Sixteen small coils steer and correct the electron beam inside our final lens. Design the body that holds them in place round the beam's tube.

It stands in a bore of 30 mm that is 100 mm deep, in air. The beam's tube, 8 mm outside, runs up the middle. The floor is a loose ring that lies on an O-ring of 20 x 2 mm, and a gland, clamped down from above, closes the bore. Only your body presses the ring down: it must reach from ring to gland and so squeeze the O-ring by 0.48 mm. Ring and gland each hold another O-ring round the tube, in a recess 11.2 mm wide that the body's end must cover. Each coil is flat, 20 mm long, 11.6 mm wide and 5 mm thick, and lies upright with its back 6 mm from the axis. There are four levels of four coils, centred 12.5, 33.5, 54.5 and 75.5 mm above the floor. The top level is turned by 45° against the others.

The coils' fine tails must be soldered to a lead cable, which leaves through a hole in the bore's wall 94 mm up. The fields change every 10 µs, so nothing here may carry eddy currents or be magnetic. Besides the coils' weight, the body bears the push of the squeezed O-ring, up to about 300 N along its axis. Plan on 60 a year.

Sixteen coils must face the beam at exact angles, so each gets a flat to be glued on. The body is PEEK: it insulates, leaves fast fields alone and bears soldering close by, where acetal would melt. It is turned and drilled, then the flats are milled.

- **Flats:** a 12 mm square carries the lower three levels. At 65 mm height it turns by 45° for the top one. Every flat is 6 mm from the axis and just wider than the 11.6 mm coil.
- **Bore:** 8.1 mm clears the beam's tube and leaves almost 2 mm of wall behind the coils.
- **Flanges:** two discs of 29.9 mm, one at each end of the coils, centre the body in the 30 mm bore.
- **Neck:** above the upper flange the body narrows to 14 mm. This leaves 8 mm all round for the solder joints, level with the cable's exit.
- **Tails:** they pass the upper flange through one 3.5 mm hole, which lies between two coils of the top level.
- **Length:** 100 mm, to be held within 0.1 mm, fills the bore from ring to gland, so that the clamped gland squeezes the ring's O-ring. Both ends are wider than the 11.2 mm recesses. The weakest section, where the square turns, has 68 mm² and bears the 300 N at 4.4 MPa, which is little for PEEK.

The model, in FreeCAD:

```python
"""Scan former."""

import FreeCAD as App
import Part
from FreeCAD import Vector

UP = Vector(0, 0, 1)

SCAN_BORE = 30
SCAN_Z = (112, 212)
FORMER_AF = 12
SCAN_LEVELS = (12.5, 33.5, 54.5, 75.5)
LINER_D = 8
LINER_SPAN = SCAN_Z[1] - SCAN_Z[0]
FORMER_TWIST = sum(SCAN_LEVELS[-2:]) / 2


def disc(d, low, high):
    return Part.makeCylinder(d / 2, high - low, Vector(0, 0, low))


def square(low, high):
    corner = Vector(-FORMER_AF / 2, -FORMER_AF / 2, low)
    return Part.makeBox(FORMER_AF, FORMER_AF, high - low, corner)


r, flange = SCAN_BORE / 2 - 0.05, LINER_SPAN - 14
former = disc(2 * r, 0, 2).multiFuse([
    square(2, FORMER_TWIST),
    square(FORMER_TWIST, flange).rotated(Vector(0, 0, 0), UP, 45),
    disc(2 * r, flange, flange + 2),
    disc(14, flange + 2, LINER_SPAN),
])
former = former.cut(disc(LINER_D + 0.1, 0, LINER_SPAN))
former = former.cut(Part.makeCylinder(3.5 / 2, 2, Vector(11.5, 0, flange), UP))  # for the tails

result = former.removeSplitter()
Part.show(result)
```
